A hand lever that locks a tilting window sash by a quarter turn. Heights are from the sash rail's face, distances from the turning axis.

- Base on the rail: bore 8.2 mm at its rail end, 8.4 mm at the seat and countersunk there to 9.6 mm; seat of 10 mm radius at height 8; in the seat, a sunk sector of 130 degrees, 2.5 mm deep, whose ends are the stops and whose middle lies along the rail, on the side of the locked lever. A ledge facing the rail at height 3.7 needs 0.7 mm for a spring washer round the stem's end.
- An M4 x 10 screw with a 2.66 mm washer holds the stem from behind.
- The base's two screws, 18 mm either side along the rail, are driven after the handle is on.
- Window frame: a groove begins 21 mm out and is 11 mm deep. Shut, its room-side wall is at height 14.
- Locking must draw the sash in by 2 to 3 mm and stay locked.
- Fingers need 15 mm behind the grip.
- 45 N on the lever in any direction. White; 40,000 a year.

Lever, cam, stem and stop in one piece call for die-cast zinc, powder coated. The tongue reaches 28 mm, which puts 7 mm of it behind the groove's wall and leaves 4 mm to the floor. Its top rises 2.5 mm over 14 mm of width, so turning it draws the sash in. Locked, the flat behind that slope bears on the wall, so the sash can't push it back.

The lever reaches about 88 mm and runs 16 mm above the rail. It bows to one side, so that in the locked position both base screws can be reached.

A 45 N pull at 85 mm, tilting the hub over its 10 mm seat, loads the screw with 45 x 95/10 = 430 N, about 49 MPa in M4. A push over the sunk sector about triples that, as the hub's hollow leaves only 3 mm of seat to tilt over: 45 x 82/3 = 1230 N, about 140 MPa. A 40 degree lug under the hub meets the stops. Hub and lever are cored from below, which saves zinc and makes the casting more even: their sides are mostly 2.5 to 4 mm thick and their roof 3.5 to 5.5 mm. The tongue stays solid, 6 mm thick under its flat and 3.5 mm at the low edge of its slope.

The model, in FreeCAD:

```python
"""Handle."""

import FreeCAD as App
import Part
from FreeCAD import Vector
from math import radians, tan

LOCK_AT = 85
SASH_AT = 99
PLAY = 0.3
TURN = 90
TONGUE, HUB_W, HUB_Z, HANDLE_H, DRAW = 28, 22, 8, 28, 2.5
CAM_Z = SASH_AT - LOCK_AT
LEVER_OUTER, LEVER_INNER = ((18, -HUB_W / 2), (23, 28), (11, 88)), ((1, 85), (10, 48), (12, 18))
LEVER_Z, LEVER_RISE, TIP_H, NECK_X = 16, (15, 32), 25, 5
SLOPE_X, SLOPE_ANGLE, RAMP_END = -7, 48, 3
HUB_HOLLOW, LEVER_HOLLOW, CAST_WALL = (-2, 16), ((17.5, 15), (15.5, 48), (7.5, 81)), 2.5
STEM_D, BOSS_D, BASE_LEDGE, WAVE_GAP, THREAD_DEPTH = 8, 11, 3.7, 0.7, 12
STEM_ROOT = 0.5
SEAT_R, LUG_ANGLE, LUG_H = 10, 40, 2.2
STEM_END = BASE_LEDGE - WAVE_GAP
UP = Vector(0, 0, 1)


def rounded(solid, radius, *points):
    """The solid with a fillet on the edge centred nearest to each point."""
    edges = [
        min(solid.Edges, key=lambda edge: edge.CenterOfMass.distanceToPoint(point))
        for point in points
    ]
    return solid.makeFillet(radius, edges)


def drafted(prism, height, angle):
    """An upright prism of lines and tangent arcs, its sides leaning inward from the foot."""
    sides = [face for face in prism.Faces if abs(face.normalAt(0, 0).z) < 0.5]
    sections = []
    for rise in (0, height):
        inset = rise * tan(radians(angle))
        edges = []
        for side in sides:
            foot = min(side.Edges, key=lambda edge: edge.CenterOfMass.z)
            points = [foot.Vertexes[0].Point, foot.discretize(3)[1], foot.Vertexes[-1].Point]
            start, middle, end = [
                p - side.normalAt(*side.Surface.parameter(p)) * inset + UP * rise for p in points
            ]
            if isinstance(foot.Curve, Part.Line):
                edges.append(Part.makeLine(start, end))
            else:
                edges.append(Part.Arc(start, middle, end).toShape())
        sections.append(Part.Wire(Part.sortEdges(edges)[0]))
    return Part.makeLoft(sections, True, True)


def flared(radius, z, height, angle):
    """A round post that widens upward from z."""
    top = radius + height * tan(radians(angle))
    return Part.makeCone(radius, top, height, Vector(0, 0, z))


def under_handle():
    """All that lies below the hub and the lever; the die parts along its top."""
    knees = (LEVER_RISE[1], LEVER_Z), (LEVER_RISE[0], HUB_Z)
    side = [(-80, -60), (160, -60), (160, LEVER_Z), *knees, (-80, HUB_Z), (-80, -60)]
    outline = Part.makePolygon([Vector(-100, y, z) for y, z in side])
    under = Part.Face(outline).extrude(Vector(200, 0, 0))
    under = rounded(under, 40, Vector(0, *knees[0]))
    return rounded(under, 12, Vector(0, *knees[1]))


def over_tongue(drop=0):
    """All that lies above the tongue, its cam ramp and the slope up to the hub."""
    x, z = SLOPE_X + drop / 2, CAM_Z - drop
    top = z + HANDLE_H
    front = [(-2 * TONGUE, z), (x, z), (x + HANDLE_H / tan(radians(SLOPE_ANGLE)), top), (-2 * TONGUE, top), (-2 * TONGUE, z)]
    outline = Part.makePolygon([Vector(px, RAMP_END, pz) for px, pz in front])
    over = Part.Face(outline).extrude(Vector(0, HUB_W, 0))
    over = rounded(over, 10, Vector(x, RAMP_END + HUB_W / 2, z))
    fall = Vector(0, -RAMP_END - HUB_W / 2, -DRAW) * 2
    ramp_end = min(over.Faces, key=lambda face: face.CenterOfMass.y)
    return over.fuse(ramp_end.extrude(fall))  # the ramp draws the sash onto its seal


half = HUB_W / 2

# hub and lever are cored from below
hub_length, hub_width = HUB_HOLLOW[1] - HUB_HOLLOW[0], HUB_W - 2 * CAST_WALL
hub_depth = HANDLE_H - HUB_Z - 4
hub_core = Part.makeBox(hub_length, hub_width, hub_depth, Vector(HUB_HOLLOW[0], -hub_width / 2, HUB_Z))
hub_core = rounded(
    hub_core,
    1.5,
    *[Vector(x, y, HUB_Z + hub_depth / 2) for x in HUB_HOLLOW for y in (-hub_width / 2, hub_width / 2)],
)
hub_hollow = drafted(hub_core, hub_depth, 2).cut(over_tongue(4))

spine = [Vector(*point, HUB_Z) for point in LEVER_HOLLOW]
centre = Part.Circle(*spine).Center
outer, inner = (
    [p + (p - centre).normalize() * shift for p in spine]
    for shift in (CAST_WALL, -CAST_WALL)
)
tip_end = spine[2] + UP.cross(outer[2] - spine[2])
hub_end = spine[0] - UP.cross(outer[0] - spine[0])
lever_depth = TIP_H - HUB_Z - CAST_WALL
slot_outline = Part.Wire([
    Part.Arc(*outer).toShape(),
    Part.Arc(outer[2], tip_end, inner[2]).toShape(),
    Part.Arc(inner[2], inner[1], inner[0]).toShape(),
    Part.Arc(inner[0], hub_end, outer[0]).toShape(),
])
lever_slot = Part.Face(slot_outline).extrude(UP * lever_depth)

hollow = hub_hollow.fuse(drafted(lever_slot, lever_depth, 2))
roof_edges = [
    edge
    for face in hollow.Faces
    if isinstance(face.Surface, Part.Plane) and face.normalAt(0, 0).z > 0.5
    for edge in face.Edges
]
hollow = hollow.makeFillet(
    1, [edge for edge in hollow.Edges if any(edge.isSame(other) for other in roof_edges)]
)

lever_outer = [Vector(*point, HUB_Z) for point in LEVER_OUTER]
lever_inner = [Vector(*point, HUB_Z) for point in LEVER_INNER]
plan = Part.Wire([
    Part.Arc(*lever_outer).toShape(),
    Part.makeLine(lever_outer[2], lever_inner[0]),
    Part.Arc(*lever_inner).toShape(),
    Part.makePolygon([
        lever_inner[2],
        Vector(NECK_X, half, HUB_Z),
        Vector(-TONGUE, half, HUB_Z),
        Vector(-TONGUE, -half, HUB_Z),
        lever_outer[0],
    ]),
])
blank_h = HANDLE_H - HUB_Z + 2
blank = Part.Face(plan).extrude(UP * blank_h)
middle_z = HUB_Z + blank_h / 2
lever_corners = LEVER_OUTER[2], LEVER_INNER[0], LEVER_INNER[2], (NECK_X, half)
hub_corners = (-TONGUE, half), (-TONGUE, -half), LEVER_OUTER[0]
blank = rounded(blank, 4.5, *[Vector(*point, middle_z) for point in lever_corners])
blank = rounded(blank, 3, *[Vector(*point, middle_z) for point in hub_corners])

# the crown falls toward the tip
crown_start, crown_end = Vector(-40, -15, HANDLE_H - 0.5), Vector(-40, 95, TIP_H)
crown_outline = Part.Wire([
    Part.Arc(crown_start, Vector(-40, 20, HANDLE_H), crown_end).toShape(),
    Part.makePolygon([crown_end, Vector(-40, 95, 0), Vector(-40, -15, 0), crown_start]),
])
crown = Part.Face(crown_outline).extrude(Vector(80, 0, 0))
handle = drafted(blank, blank_h, 3).common(crown)
top_face = max(handle.Faces, key=lambda face: face.CenterOfMass.z)
handle = handle.makeFillet(1.5, top_face.Edges)
for room in (over_tongue(), under_handle(), hollow):
    handle = handle.cut(room)

# a boss carries the stem
boss = flared(BOSS_D / 2, HUB_Z, HANDLE_H - HUB_Z - 3, 2).cut(over_tongue(2))
stem = flared(STEM_D / 2 - 0.1, STEM_END, HUB_Z - STEM_END, 1.5)
handle = handle.fuse(boss).removeSplitter()
handle = handle.fuse(stem).removeSplitter()
handle = rounded(handle, STEM_ROOT, Vector(0, 0, HUB_Z))

# stop lug
lug = Part.makeCylinder(SEAT_R - PLAY, LUG_H, Vector(0, 0, HUB_Z - LUG_H), UP, LUG_ANGLE)
lug.rotate(Vector(0, 0, 0), UP, 180 - TURN / 2 - LUG_ANGLE / 2)
thread = Part.makeCylinder(2, THREAD_DEPTH, Vector(0, 0, STEM_END))  # M4

result = handle.fuse(lug).cut(thread).removeSplitter()
Part.show(result)
```
